Design the upper roll of a hand-cranked mill for gold and silver. Positions are along its axis from the barrel's middle, in mm.

- It must offer 55 of plain face, and at least six square wires from 1 to 3.5 across the flats. The lower roll will copy its barrel. The axes are 43 apart when shut.
- Bronze bearings, bore 22 with a 0.8 chamfer at the thrust face, have these faces at 48.075 each side and end at 63.5, flush with the frame.
- Right: a gear, bore 19, 15 wide, sits from 64 to 79.
- Left: a roller, bore 19, 27 wide, with a 26 × 2 washer recess in one face. It must clear the frame either way round.
- Both have 0.5 chamfers at their bores' mouths, are driven by 6 × 6 keys and held by M6 screws with 22 mm washers.
- Loads: 15 kN over a 30 mm strip anywhere on the barrel, or 6 kN at the roller's middle.
- Work must come out bright for years. 2,000 a year.

A strip at the barrel's end puts 15 × 89/112 = 11.9 kN on one neck. It acts about 8 mm from the barrel, so the 21.4 mm grinding relief there sees about 100 MPa. The roller's 6 kN is worse: some 23.5 mm outside the left bearing's middle, it puts 141 N m on the 21.9 mm neck, or 136 MPa.

I use 100Cr6 bar, bought toughened so that the stubs can bend. The working faces are induction hardened, ground and polished, while the threaded ends stay soft. A 60° centre in each end serves turning and grinding.

The barrel is 96 mm long, which leaves 0.15 mm of end float. Eight 90° grooves, 1 to 6 mm wide, give squares of 0.7 to 4.2 mm and leave 62.2 mm of flat. Six of them, 1.1, 1.4, 1.8, 2.1, 2.8 and 3.5 mm, lie in the range asked for. The 1.8 mm square comes from a groove 2.5 mm wide; without it only five would lie there, one short of the six. The lower roll needs the same eight grooves in the same places.

The left shoulder stands at 66, so a reversed roller still clears the frame by 0.5 mm. The keyway stops 8.8 mm short of that shoulder, away from the stub's highest bending. Each stub ends 0.2 mm below its washer's seat, so that the washer clamps.

CAD program (FreeCAD, mm):

```python
"""Upper roll."""

import math

import FreeCAD as App
import Part
from FreeCAD import Vector

EDGE = 0.5  # chamfer on turned ends
PLAY = 0.06  # running fits, off the shaft
SLIP = 0.03  # keyed seats, off the shaft
FLOAT = 0.2  # from each stub's end to its washer's seat
CENTRE_D = 8  # 60 degree centres for turning and grinding
PITCH = {3: 0.5, 4: 0.7, 5: 0.8, 6: 1, 8: 1.25, 10: 1.5}  # ISO metric coarse
WIDTH = 127
SCREW, SCREW_DEPTH = 6, 13  # the thread in each end
ROLL_D, BARREL = 43, 96
NECK_D, NECK_END = 22, WIDTH / 2 + 0.5
STUB_D = 19
V_WIDTHS, V_START, V_LAND, V_ROOT = (1, 1.5, 2, 2.5, 3, 4, 5, 6), 14.7, 0.8, 0.25
ROLLER_W = 27
ROLLER_SINK = 2
ROLLER_X = NECK_END + ROLLER_SINK  # the shoulder keeps a roller off the frame, either way round
KEY = 6
KEY_SINK = 3.5
ROLLER_KEY = 16
UPPER_KEY = 14
COUPLING_W = 15


def outline(corners):
    """A corner is (u, v), or (u, v, chamfer); a negative chamfer is a radius."""
    points = [Vector(corner[0], 0, corner[1]) for corner in corners]
    bends = []
    for k, corner in enumerate(corners):
        point, size = points[k], corner[2] if len(corner) == 3 else 0
        back = (points[k - 1] - point).normalize() * abs(size)
        ahead = (points[(k + 1) % len(points)] - point).normalize() * abs(size)
        # every chamfered or rounded corner is a right angle
        middle = point + (back + ahead) * (1 - math.sqrt(0.5))
        bends.append((point + back, middle, point + ahead, size))
    edges = []
    for k, (start, middle, stop, size) in enumerate(bends):
        edges.append(Part.LineSegment(bends[k - 1][2], start).toShape())
        if size > 0:
            edges.append(Part.LineSegment(start, stop).toShape())
        elif size < 0:
            edges.append(Part.Arc(start, middle, stop).toShape())
    return Part.Face(Part.Wire(edges))


def turned(*corners):
    """A turned piece, by diameter and z."""
    half_section = outline([(d / 2, *rest) for d, *rest in corners])
    piece = half_section.revolve(Vector(0, 0, 0), Vector(0, 0, 1), 360)
    return Part.makeSolid(piece.Shells[0])


def grinding_relief(d, shoulder, way, radius):
    """Corners of the groove between a shoulder and a ground seat."""
    return [(d - 0.5, shoulder, -radius), (d - 0.5, shoulder + way * 1.5), (d, shoulder + way * 2.5)]


def tapped_centre(d, depth):
    """From z = 0 down, with the centre at its mouth and the drilled hole beyond it."""
    core, drilled = d - PITCH[d], depth + 3 * PITCH[d]
    sink = (CENTRE_D - d) / 2 / math.tan(math.radians(30))
    return turned(
        (0, 0), (CENTRE_D, 0), (d, -sink), (d, -depth), (core, -depth), (core, -drilled), (0, -drilled - 0.3 * core)
    )


def v_grooves():
    """Middle and width of each groove for square wire."""
    return [(V_START + sum(V_WIDTHS[:k]) + k * V_LAND + w / 2, w) for k, w in enumerate(V_WIDTHS)]


def roll_ends(gears_w):
    """Where each stub ends: just short of what it carries, so that the washer clamps."""
    return -(ROLLER_X + ROLLER_W - ROLLER_SINK - FLOAT), NECK_END + gears_w - FLOAT


gears_w = COUPLING_W
gears_key = UPPER_KEY
barrel = BARREL


def journals(shoulder, end):
    """Neck and stub, each with a relief for the grinding wheel."""
    way, corners = (1 if end > 0 else -1), [(ROLL_D, barrel / 2, EDGE)]
    for d, start, stop, edge in (NECK_D - PLAY, barrel / 2, shoulder, 0.3), (STUB_D - SLIP, shoulder, abs(end), EDGE):
        corners += [*grinding_relief(d, start, 1, 0.8), (d, stop, edge)]
    return [(d, way * z, *edge) for d, z, *edge in corners] + [(0, end)]


def slot(x, z, length, width):
    """A face across x, long in z, with round ends."""
    r, half = width / 2, (length - width) / 2
    a, b = Vector(x, -r, z - half), Vector(x, -r, z + half)
    c, d = Vector(x, r, z + half), Vector(x, r, z - half)
    edges = [
        Part.LineSegment(a, b).toShape(),
        Part.Arc(b, Vector(x, 0, z + length / 2), c).toShape(),
        Part.LineSegment(c, d).toShape(),
        Part.Arc(d, Vector(x, 0, z - length / 2), a).toShape(),
    ]
    return Part.Face(Part.Wire(edges))


left, right = roll_ends(gears_w)
grooves = [c for z, w in v_grooves() for c in ((ROLL_D, z - w / 2), (ROLL_D - w, z, -V_ROOT), (ROLL_D, z + w / 2))]
roll = turned(*reversed(journals(ROLLER_X, left)), *grooves, *journals(NECK_END, right))
for end, way, key in (left, -1, ROLLER_KEY), (right, 1, gears_key):
    hole = tapped_centre(SCREW, SCREW_DEPTH)
    hole = hole.rotated(Vector(0, 0, 0), Vector(1, 0, 0), 90 - 90 * way).translated(Vector(0, 0, end))
    keyway = slot(STUB_D / 2 - KEY_SINK, end, 2 * key, KEY).extrude(Vector(KEY, 0, 0))
    roll = roll.cut(hole).cut(keyway)

result = roll.removeSplitter()
Part.show(result)
```
